- One of two folding blades on a drone's rotor, which turns clockwise seen from above.
- Datum: an upright 8 mm pin, 34 mm from the rotor axis. The root turns on it between two washers, 9 mm apart. The lower one lies on an O-ring, which gives way to a thicker root and takes up the play of a thinner one.
- A post of 7.2 mm diameter stands 13.5 mm inboard of the pin. The blade must fold at least 96 degrees to either side.
- The next rotor's blades leave 318 mm from the pin at most.
- Lift: 54 N a blade at 5,250 rpm, in bursts; 20 N at 3,225 rpm for long spells.
- Spinning throws it straight. No other lock is wanted.
- Dust, grass and clumsy hands, -20 to 50 °C.
- 6,000 a year, with frequent replacement.

A twisted shape in thousands is a moulding. PA6-GF30 is tough enough for students, and the mould needs only two halves.

The blade reaches 298 mm from its pin, 20 mm short of the limit. Its pitch falls from 20 degrees near the root to 7 at the tip, and the widest chord is about 45 mm.

The eye is 19 mm across, which leaves 0.4 mm to the post. At full speed a 39 g blade pulls with 0.039 × 550² × 0.14 = 1.65 kN. Beside the pin about 98 mm² carry that, at 17 MPa. Bending adds to it, so the hole's edge is the spot to prove in a spin test.

The neck is a solid flat bar, about 22 by 6 mm, that turns into the aerofoil by 46 mm. It sits 1 mm low, so that the pull bends it against the lift. It meets the post only at 105 degrees. An arc is cored out of the eye on the side that the pin doesn't load.

The part in CadQuery (millimetres):

```python
"""Blade clockwise."""

import math
import cadquery as cq

PIN_D = 8
ROOT_T = 9
ROOT_R = 9.5
BLADE_ROWS = [(2, 9.1, -9.1, 0, 6), (14, 12, -12, 4, 6), (24, 14, -15.5, 12, 5.8), (40, 15.5, -20.5, 19, 5.2), (58, 17, -25, 20, 4.3),
              (85, 18, -24.5, 18, 4), (130, 18, -20.5, 14, 3.6), (185, 17, -16, 11, 3), (240, 15, -11.5, 9, 2.5), (275, 10.5, -8.5, 8, 2), (298, 4, -7, 7, 1.6)]
BLADE_SHARES = [(0, 0, 0), (0.04, 0.42, 0.6), (0.14, 0.8, 0.92), (0.33, 1, 1), (0.6, 0.8, 1), (0.85, 0.38, 0.7), (1, 0, 0)]
NECK_BLEND, NECK_EDGE = (14, 46), 5  # the solid neck turns into the aerofoil between these distances; the land on its edges
NECK_DROP = 1  # the neck lies low, nearly flush with the eye's underside, so that the blade's pull bends it against the thrust
EYE_CORE, EYE_CORE_FLOOR = (6.4, 100, 2), 1  # the eye is cored from above, under its washer, on the side that the pin doesn't load: radius, arc and width
BLADE_EDGE = 0.8


def slope(angle):
    return math.tan(math.radians(angle))


def polar(radius, angle):
    return radius * math.cos(math.radians(angle)), radius * math.sin(math.radians(angle))


def neck_share(s):
    """1 in the neck, 0 in the aerofoil."""
    return min(max((NECK_BLEND[1] - s) / (NECK_BLEND[1] - NECK_BLEND[0]), 0), 1)


def chord_ends(row, hand):
    """Middle of the leading and of the trailing edge."""
    s, lead, trail, pitch, _ = row
    return [cq.Vector(s, hand * y, y * slope(pitch) - NECK_DROP * neck_share(s)) for y in (lead, trail)]


def aerofoil(row, hand):
    """A section with a full back and a nearly flat face, between two narrow lands; toward the root it fills out into a flat bar."""
    lead, trail = chord_ends(row, hand)
    neck = neck_share(row[0])
    land = BLADE_EDGE + neck * (NECK_EDGE - BLADE_EDGE)
    fat = row[4] - land
    back = 0.85 - 0.35 * neck
    shares = [(u, slim + neck * (full - slim)) for u, slim, full in BLADE_SHARES]
    sides = [[lead + (trail - lead) * u + cq.Vector(0, 0, way * (land / 2 + fat * part * h)) for u, h in shares] for way, part in ((1, back), (-1, 1 - back))]
    upper, lower = (cq.Edge.makeSpline(side, parameters=[math.sqrt(u) for u, _ in shares]) for side in sides)
    return cq.Wire.assembleEdges([upper, cq.Edge.makeLine(sides[0][-1], sides[1][-1]), lower, cq.Edge.makeLine(sides[1][0], sides[0][0])])


def blade(hand):
    """Along X from its pivot, mid-height on z = 0; hand 1 turns anticlockwise."""
    top = ROOT_T / 2
    eye = (
        cq.Workplane("XZ")
        .polyline([
            (0, -top),
            (ROOT_R - (top - NECK_DROP) * slope(1.5), -top),
            (ROOT_R, -NECK_DROP),
            (ROOT_R - (top + NECK_DROP) * slope(1.5), top),
            (0, top),
        ])
        .close()
        .revolve(360, (0, 0), (0, 1))
    )
    pin = cq.Workplane("XY").circle((PIN_D + 0.15) / 2).extrude(ROOT_T, both=True)

    radius, arc, width = EYE_CORE
    inner, outer = radius - width / 2, radius + width / 2
    core = (
        cq.Workplane(cq.Plane((0, 0, top), (1, 0, 0), (0, 0, -1)))
        .moveTo(*polar(outer, -arc / 2))
        .threePointArc((outer, 0), polar(outer, arc / 2))
        .tangentArcPoint(polar(inner, arc / 2), relative=False)
        .threePointArc((inner, 0), polar(inner, -arc / 2))
        .tangentArcPoint(polar(outer, -arc / 2), relative=False)
        .close()
        .extrude(top - EYE_CORE_FLOOR, taper=3)
    )

    loft = cq.Solid.makeLoft([aerofoil(row, hand) for row in BLADE_ROWS])
    return cq.Workplane(obj=loft).union(eye).cut(pin).cut(core)


result = blade(-1)
```
